Sixteen of these go into every gripper, 6,400 a year in all, so one shape should serve every link pivot. Each carries a hardened 4 mm h6 pin that swings through 44°, greased twice a year. At full grip the worst one takes 240 N.

Measure from the link's middle plane. The link's side faces are at 12 mm, and its holes are 6 mm in diameter with thin aluminium round them that should not be stretched. At the root end, the frame's face is at 12.6 mm and must not rub on the link. At the finger end, the hole has a seat of 7.6 mm diameter, 0.5 mm deep, and nothing may stand out beyond 12 mm. There the finger's side is at 6 mm, and the part should guide it with about 0.05 mm of play.

One flanged bush can do both jobs. Its flange is 7.5 mm across and 0.5 mm thick. At the root it stands proud as the thrust face and leaves 0.1 mm to the frame. At the finger end it sinks flush into its seat. The length of 5.95 mm then brings the inner end to 6.05 mm, 0.05 mm from the finger, so no loose washers are needed.

Phosphor bronze runs well on a hardened pin with little grease. The bore is 4.03 mm and bears over 5.35 mm between its chamfers: 240 N / (4 × 5.35) = 11 MPa.

The outside is 5.97 mm, which leaves 0.03 mm for adhesive. A press fit would stretch the thin eye and close the bore. The part is turned from bar, with bore, outside and the flange's underside cut in one chucking so that they run true.

CAD program (build123d, mm):

```python
"""Bush. Its origin lies in the flange's outer face."""

from build123d import *

LEAD_IN = 0.3
LINK_Y = 12
PIN_RUN = 4.03
BUSH_D, BUSH_GLUE = 6, 0.03  # each pair is bonded on a setting pin: the bores stay to size and in line, the thin eyes free of hoop stress
BUSH_FLANGE = (7.5, 0.5)
FORK_PLAY = 0.05
FINGER_Y = 6
BUSH_L = LINK_Y - FINGER_Y - FORK_PLAY
UP = Rot(0, 0, 0)


def outline(corners):
    """A polygon whose corners (u, v, radius) are rounded."""
    with BuildSketch() as sketch:
        with BuildLine():
            Polyline(*[corner[:2] for corner in corners], close=True)
        make_face()
        for u, v, radius in (corner for corner in corners if len(corner) == 3):
            fillet(sketch.vertices().sort_by_distance((u, v, 0))[0], radius)
    return sketch.sketch


def turn(profile, mode=Mode.ADD):
    """Revolves a profile of (diameter, z) about the z axis."""
    revolve(Plane.XZ * outline([(d / 2, z) for d, z in profile]), Axis.Z, mode=mode)


def holes(points, facing, profile):
    """Cuts a hole of profile (diameter, depth) at each point of a face that looks toward facing."""
    with BuildPart(mode=Mode.PRIVATE) as tool:
        turn([(0, 0), *[(d, -depth) for d, depth in profile], *([(0, -profile[-1][1])] if profile[-1][0] else [])])
    with Locations(*[Pos(*point) * facing for point in points]):
        add(tool.part, mode=Mode.SUBTRACT)


def mouth(d):
    return [(d + 2 * LEAD_IN, 0), (d, LEAD_IN)]


def through(d, length):
    return mouth(d) + [(d, length - LEAD_IN), (d + 2 * LEAD_IN, length)]


(flange_d, flange_t), outside = BUSH_FLANGE, BUSH_D - BUSH_GLUE
with BuildPart() as bush:
    turn([(0, -BUSH_L), (outside - 2 * LEAD_IN, -BUSH_L), (outside, LEAD_IN - BUSH_L), (outside, -flange_t), (flange_d, -flange_t),
          (flange_d, -LEAD_IN), (flange_d - 2 * LEAD_IN, 0), (0, 0)])
    holes([(0, 0, 0)], UP, through(PIN_RUN, BUSH_L))

result = bush.part
```
